Disinfectant fog leaves a tank upward, through a telescopic duct into a neck that rises by 400 mm. This part is the duct's fixed half.

- Datum: the top of the tank's roof. The roof is 4 mm of HDPE, and its hole is bored to suit. The liquid stays at least 20 mm below the datum.
- The moving half is a steel sleeve of 30 mm outside diameter. Its lower end stands at 439 mm with the neck up and at 39 with it down. Condensate from it must run back into the tank.
- A sealing gland, made to suit, sits on the upper end and adds 16 mm. It should follow a sleeve 1 mm off line without pushing hard.
- With the neck down, a plate comes to 517 mm. A second plate travels along the duct, with a hole of 51 mm round it.
- Peroxide fog, 5 to 40 C. One per robot, 300 a year.

The sleeve has to run inside this tube, so that drips fall into it and not past it. That puts the diameter between the 30 mm sleeve and the 51 mm hole. Tube of 40 x 2 mm leaves 3 mm round the sleeve and 5.5 mm to the plate.

HDPE stands peroxide and can be welded to the tank's roof. Both ends are plain saw cuts, since the gland brings its own seat.

The tube runs from -6 to 490 mm. At the foot it comes 2 mm through the roof, well clear of the liquid. At the top, 51 mm of sleeve remain inside with the neck up, and the gland ends at 506, 11 mm under the lowered plate.

Its slenderness helps. Fixed only at the foot, the top gives way at 3 x 900 x 43,200 / 490³, about 1 N per mm, so it follows the sleeve instead of fighting it.

The part in CadQuery (millimetres):

```python
"""Fog riser. z = 0 is its foot, 6 mm below the datum.

RISER: outside diameter, wall, then foot and top as heights above the robot's floor, where the datum is at 420.
"""

import cadquery as cq

RISER = (40, 2, 414, 910)

d, wall, foot, top = RISER

result = cq.Workplane("XY").circle(d / 2).circle(d / 2 - wall).extrude(top - foot)
```
